Please design the plate that carries the electrical rating and serial number of a mains-driven cutting carriage. It goes on the outside of the motor housing, a round barrel of 62 mm diameter.

Two 2 mm holes for drive rivets are already in the barrel. They lie on one line parallel to its axis, 48 mm apart, and the rivet heads are 3.8 mm across. Round that line the free surface is 65 mm long, centred between the holes, and 80° of arc.

The plate carries no load, but it must lie close to the barrel so that gloves and hoses don't catch it. It lives near a cutting flame, with sparks and greasy hands, and must stay readable. We build 400 a year.

A printed label would scorch beside a cutting flame, so this is a metal plate: 0.5 mm aluminium 5052-H32, laser cut, painted and engraved flat, and then rolled. The alloy is soft enough to roll to a 31 mm radius without cracking, and laser cutting needs no tool.

I make it 55 mm long and 64° round, which is about 35 mm of arc. That stays inside the free area on all sides and leaves a useful field for the text. Ink on the paint would scorch or rub off, so the rating and serial number are laser engraved through the paint and 0.1 mm into the aluminium, while the plate is still flat. They show as bright metal in the dark blue paint, can still be read by their depth where the paint scorches, and leave 0.4 mm of metal under them for the rolling. The model leaves the text out, since the serial number differs on every plate; a comment there calls for it.

The two 2.2 mm holes are on the middle line, 48 mm apart and 3.5 mm from each end. They give the 2 mm rivets a little room, and the 3.8 mm heads still cover them. With the rivets near the ends, the rolled shape keeps the long edges down on the barrel, so they need no fixings of their own.

The model, in CadQuery:

```python
"""Rating plate."""

import math

import cadquery as cq

BARREL_D = 62
PLATE_LENGTH = 55
PLATE_THICK = 0.5
PLATE_ARC = 64
PLATE_RIVETS = (3.5, PLATE_LENGTH - 3.5)

r_in = BARREL_D / 2
r_out = r_in + PLATE_THICK
s = math.sin(math.radians(PLATE_ARC / 2))
c = math.cos(math.radians(PLATE_ARC / 2))

# The rating and serial number are not drawn: laser engrave them through the paint and 0.1 into the metal, before rolling.
plate = (
    cq.Workplane("YZ")
    .moveTo(-r_in * s, r_in * c)
    .threePointArc((0, r_in), (r_in * s, r_in * c))
    .lineTo(r_out * s, r_out * c)
    .threePointArc((0, r_out), (-r_out * s, r_out * c))
    .close()
    .extrude(PLATE_LENGTH)
)
rivet_holes = (
    cq.Workplane("XY", origin=(0, 0, BARREL_D / 2 - 1))
    .pushPoints([(x, 0) for x in PLATE_RIVETS])
    .circle(2.2 / 2)
    .extrude(2)
)

result = plate.cut(rivet_holes)
```
